Eight hundred times a year a fitter will set a palletising robot's tool flange to zero by eye, reading a line 1.66 mm wide on its rim against this fixed piece. A reading within 2 degrees is enough. The piece lies on a flat seat on the casting, 102 mm from the flange's axis. Two M4 threads stand 10 mm either side of the zero line, 71 mm behind the tool face, and the rim's line ends 23 mm behind that face. The seat has a wall 22 mm behind the threads and another 20 mm to one side of the zero line, and is open toward the flange. It is hosed down and must stay readable.

All this piece has to do is hold an edge in the right place, so it is a flat of 1 mm stainless steel, cut by laser and tumbled. It needs no paint that could fill the mark or wear off.

The mark is a notch through the edge nearest the flange, 5 mm deep and 1.5 mm wide. It is only 0.08 mm narrower on each side than the line on the rim, so a straightedge or the eye can match both sides of it. At 102 mm radius 1.5 mm is 0.8 degrees, well inside the 2 degrees asked.

The 4.5 mm holes let the plate shift 0.25 mm each way on its M4 screws, which is only 0.14 degrees, so it needs no dowel. At 25 x 38 mm with 2 mm corners it stays clear of both walls of the seat.

The model, in CadQuery:

```python
"""Zero plate. The origin is the middle of its underside, on the zero line and 79 mm behind the tool face; x points toward the flange, z away from its axis."""

import cadquery as cq

PLATE_SIZE = (25, 38)
PLATE_T = 1
PLATE_SCREWS, PLATE_NOTCH = [(8, -10), (8, 10)], 5
MARK_W = 1.5
CLEAR = {4: 4.5, 5: 5.5, 8: 9, 14: 15}

notch = (
    cq.Workplane("XY")
    .center(PLATE_SIZE[0] / 2, 0)
    .rect(2 * PLATE_NOTCH, MARK_W)
    .extrude(PLATE_T)
)

plate = (
    cq.Workplane("XY")
    .rect(*PLATE_SIZE)
    .extrude(PLATE_T)
    .edges("|Z")
    .fillet(2)
    .cut(
        cq.Workplane("XY")
        .pushPoints(PLATE_SCREWS)
        .circle(CLEAR[4] / 2)
        .extrude(PLATE_T)
    )
    .cut(notch)
)

result = plate
```
